To set the zero of a robot's vertical axis, a fitter drops an 8 mm gauge pin through a lug on the turning column into this part, which stands on the fixed base 162 mm from the axis. Heights count from its seat, a milled face on an iron boss about 40 × 38 mm with a 16 mm bore, 15 mm deep: the lug's underside is at 73 mm, and a stop dog sweeps over at 42 mm. It carries only the hand force on the pin, must never shift in years of oil mist, and is needed 600 times a year.

The nearer the part comes to the lug, the shorter the free length of the gauge pin, but the dog sets the ceiling. At 36 mm high the top clears the dog by 6 mm.

It is turned from C45 bar. The head is 28 mm across, which leaves 10 mm of steel round the pin's hole and a 6 mm wide shoulder that sets it upright on the boss. The spigot is 16.04 mm for a press fit, so nothing can work loose. At 14 mm long it stays 1 mm off the floor of the bore, and the shoulder seats first.

The hole is reamed 8 mm and 16 mm deep, two diameters, so that the pin stands straight. An error of 0.1 mm here turns the zero by only 0.035°. The outside is painted against rust.

CAD program (FreeCAD, mm):

```python
"""Post."""

import FreeCAD as App
import Part
from FreeCAD import Vector

EDGE = 0.5  # lead-in chamfers
ZERO_PINS = {"J1": 8, "J2": 6, "J3": 6, "J4": 4, "J5": 4, "J6": 4}  # a gauge pin, at J5 a blade, passes both links of a joint when it stands at zero
POST_D = 28
POST_H = 36
POST_SPIGOT, POST_SUNK, POST_TIGHT = 16, 14, 0.04
POST_HOLE_DEPTH = 16

spigot = Part.makeCylinder((POST_SPIGOT + POST_TIGHT) / 2, POST_SUNK, Vector(0, 0, -POST_SUNK))
spigot = spigot.makeChamfer(EDGE, [e for e in spigot.Edges if isinstance(e.Curve, Part.Circle) and e.CenterOfMass.z < -POST_SUNK / 2])

body = Part.makeCylinder(POST_D / 2, POST_H)
body = body.makeChamfer(EDGE, [e for e in body.Edges if isinstance(e.Curve, Part.Circle)])

POST = body.fuse(spigot).removeSplitter()
POST_HOLE = Part.makeCylinder(ZERO_PINS["J1"] / 2, POST_HOLE_DEPTH, Vector(0, 0, POST_H - POST_HOLE_DEPTH))  # each robot has two of these posts: the right one gives the zero, the left one a check with the column turned 40.4 degrees from it

result = POST.cut(POST_HOLE)
Part.show(result)
```
